On a harvest cart, a drive box hangs behind a corner where an upright tube meets a horizontal one. A chain sprocket turns beside the box. This part closes the front of both against leaves and mud, and ties the box's fixing to both tubes.

Sizes are from the corner's top edge on the plant side, outward and down:

- The box's front covers -67 to 148 mm outward and 30 to 138 mm down. The sprocket's space goes on to 185 mm outward.
- The upright is 35 mm wide. M6 bolts pass through it into the box at 17.5 mm outward, 50 and 92 mm down.
- The horizontal tube is 40 mm deep. Its M6 bolts are at 40 and 81 mm outward, 15 mm down.
- The tubes' rear faces are flush. The box's front is 3 mm behind them.
- The drive weighs about 5.5 kg, and the chain adds some 130 N at the upright.

60 a year.

The part lies flat between the tubes and the box, so it is a plain plate, as thick as the 3 mm gap. I cut it by laser from 5052 sheet, which needs no tool at 60 a year and stands up to wet soil once anodised. The weld that joins the two tubes crosses their rear faces under the plate. A bead only 1 mm high there would hold the plate off them, and leave 2 mm of the gap for 3 mm of plate. So I have asked the frame's designer to have this weld ground flush with both rear faces, along its whole 53 mm, before the frame is anodised. The plate needs no relief for it and stays plain.

The main field is 252 x 108 mm. It covers the box's whole front and runs on across the sprocket's space, where leaves would otherwise blow in. A tab 99 mm wide rises 25 mm behind the horizontal tube and takes its two bolts. It stops 5 mm below the tube's top.

The four holes are 6.6 mm, which leaves the M6 bolts some play for a welded frame. Two bolts in each tube clamp the plate across the corner, so part of the drive's load passes into the horizontal tube. The corners are rounded to 3 mm for the hands that clear away leaves.

CAD program (OpenSCAD, mm):

```openscad
// Left face plate. Front of the motor box: it keeps leaves off the sprocket.

$fn = 96;

DECK_W = 940;
DECK_Z = 720;
RAIL_H = 25;
EDGE_X = DECK_W / 2;
UNDER_Z = DECK_Z - RAIL_H;
M6_CLEAR = 6.6;
FRAME_D = 25;  // the upright and the horizontal tube, from front to back
INNER_LEG_W = 35;
INNER_LEG_X = 277.5;
HEADER_SCREW_X = [300, 341];
HEADER_SCREW_Z = 680;
LEG_SCREW_Z = [645, 603];
PLATE_T = 3;  // fills the gap to the box; the frame's weld under it must be ground flush
CORNER_TOP_Z = 690;
CORNER_END_X = 360;
PLATE_R = 3;
OPENING_X = INNER_LEG_X - INNER_LEG_W / 2;
FORK_X = EDGE_X - FRAME_D;
BOX_IN_X = 193;
BOX_Z = 557;
BOX_TOP_Z = 665;

// Polygon with every corner, outer and inner, rounded to the radius.
module outline(points, radius) {
    offset(r = -radius)
        offset(r = 2 * radius)
            offset(delta = -radius)
                polygon(points);
}

// Points (x, z) of the cart, from the top inner corner of the inner leg.
function at_corner(points) = [for (p = points) p - [OPENING_X, UNDER_Z]];

CORNER_HOLES = at_corner([
    for (x = HEADER_SCREW_X) [x, HEADER_SCREW_Z],
    for (z = LEG_SCREW_Z) [INNER_LEG_X, z]
]);
points = at_corner([
    [CORNER_END_X, BOX_TOP_Z],
    [CORNER_END_X, CORNER_TOP_Z],
    [OPENING_X + 1, CORNER_TOP_Z],
    [OPENING_X + 1, BOX_TOP_Z],
    [BOX_IN_X, BOX_TOP_Z],
    [BOX_IN_X, BOX_Z],
    [FORK_X, BOX_Z],
    [FORK_X, BOX_TOP_Z]
]);

linear_extrude(height = PLATE_T)
    difference() {
        outline(points, PLATE_R);
        for (p = CORNER_HOLES)
            translate(p)
                circle(d = M6_CLEAR);
    }
```
